The flange closes one end of a 25 mm air cylinder and carries the piston's adjustable stop. Take Z = 0 at the outer face of a 5.5 mm spacer plate, Z pointing outward.

Below it, the plate's bore is 27.1 mm. The cylinder body's mouth is 27 mm from Z −5.5 to −12.5, and the air must be sealed there. The cylinder's air passes through 2 mm holes in the mouth's wall, which begin at Z −9.7 and must stay open. The piston can come to Z −10.5. The body has six M2.5 tapped holes on a 32.4 mm circle, with clearance through the plate.

The stop is a sleeve threaded M16×1 on the axis, and it pushes outward with 1,150 N. A closed cap nut of 25 mm across flats turns on that sleeve against your outer face, over a 16 × 1.5 O-ring. The next cylinder, with the same fittings, is 40 mm away. Air reaches 8 bar. We use 400 a year.

Stop load and air add up to 1,150 + 0.8 × π/4 × 27² = 1,608 N, or 268 N on each of six M2.5 screws. They pass through the plate into the body, so the plate is only squeezed and not bent.

The nut's corners sweep a radius of 14.4 mm and the screw heads begin at 13.4 mm, so the heads are countersunk flush in the 5 mm flange. Its 39 mm diameter leaves 1 mm to the neighbour.

The spigot is 9.7 mm long, 0.8 mm short of the piston, and ends where the air holes begin. Its O-ring groove lies at Z −7.8, inside the body's mouth and past the joint with the plate.

Spigot and flange together give the M16×1 thread 13.5 mm, enough for aluminium 6061-T6. A recess 1.2 mm deep takes the nut's O-ring. All of this is round, so it is turned from both ends and the screw holes are drilled in a jig.

CAD program (build123d, mm):

```python
"""Stop flange."""

import math
from typing import NamedTuple
from build123d import *

GROOVE_W = 2
GROOVE_DEPTH = 1.2
STOP_MOUTH_D = 27
PLATE_R = 19.5
FLANGE_T, FLANGE_SPIGOT, FLANGE_SEAL_Z, FLANGE_GROOVE_D = 5, 9.7, -7.8, 24.6
FLANGE_SCREW_R = 16.2
FLANGE_SCREW_HOLE = 2.7
STOP_THREAD = 16
CAP_SEAL_D = 19.4
Z = Vector(0, 0, 1)
POINT = 0.5 / math.tan(math.radians(59))  # a drill's point, in diameters


class Cut(NamedTuple):
    """What one tool leaves: a drill, flat (counterbore), seat, ream, tap, sink (90 degree countersink) or lead (a bore's chamfer)."""

    kind: str
    at: Vector
    way: Vector
    d: float
    depth: float
    pitch: float = 0


def drilled(at, way, d, depth):
    return [Cut("drill", Vector(at), Vector(way).normalized(), d, depth)]


def counterbore(at, way, d, depth):
    return [Cut("flat", Vector(at), Vector(way).normalized(), d, depth)]


def countersink(at, way, d):
    return [Cut("sink", Vector(at), Vector(way).normalized(), d, d / 2)]


def bore_out(cuts):
    for cut in cuts:
        r, plane = cut.d / 2, Plane(cut.at, z_dir=cut.way)
        tip = cut.depth + POINT * cut.d * (cut.kind == "drill")
        rim = {"sink": [(r + 0.2, -0.2)], "lead": [(r + 0.04, -0.04), (r - cut.depth, cut.depth)]}.get(cut.kind, [(r, 0), (r, cut.depth)])
        outline = Face(Wire.make_polygon([(a, 0, b) for a, b in [(0, rim[0][1]), *rim, (0, tip)]]))
        add(plane * Solid.revolve(outline, 360, Axis.Z), mode=Mode.SUBTRACT)


def sketch_of(points, plane=Plane.XY, rounds=()):
    """A polygon; rounds: (corner's index, radius)."""
    with BuildSketch(plane) as sketch:
        Polygon(*points, align=None)
        for k, radius in rounds:
            fillet(sketch.vertices().sort_by_distance((*points[k], 0))[0], radius)
    return sketch.sketch


def half_section(points):
    """For a turned piece: (diameter, z)."""
    return sketch_of([(d / 2, z) for d, z in points], Plane.XZ)


def groove(d, outer_d, z, width):
    revolve(half_section([(d, z - width / 2), (outer_d + 1, z - width / 2), (outer_d + 1, z + width / 2), (d, z + width / 2)]), Axis.Z, mode=Mode.SUBTRACT)


def flange_screws(turn=0):
    return [(FLANGE_SCREW_R * math.cos(math.radians(a + turn)), FLANGE_SCREW_R * math.sin(math.radians(a + turn))) for a in range(0, 360, 60)]


def stop_flange_outline():
    spigot, rim = STOP_MOUTH_D - 0.05, 2 * PLATE_R
    return [(spigot - 1, -FLANGE_SPIGOT), (spigot, 0.5 - FLANGE_SPIGOT), (spigot, 0), (rim, 0), (rim, FLANGE_T - 0.3), (rim - 0.6, FLANGE_T)]


def stop_flange_holes():
    return [cut for x, y in flange_screws() for cut in drilled((x, y, FLANGE_T), -Z, FLANGE_SCREW_HOLE, FLANGE_T + 0.5) + countersink((x, y, FLANGE_T), -Z, 5.7)]


with BuildPart() as flange:
    revolve(half_section([(STOP_THREAD, -FLANGE_SPIGOT), *stop_flange_outline(), (STOP_THREAD, FLANGE_T)]), Axis.Z)
    groove(FLANGE_GROOVE_D, STOP_MOUTH_D, FLANGE_SEAL_Z, GROOVE_W)
    bore_out(counterbore((0, 0, FLANGE_T), -Z, CAP_SEAL_D, GROOVE_DEPTH) + stop_flange_holes())

result = flange.part
```
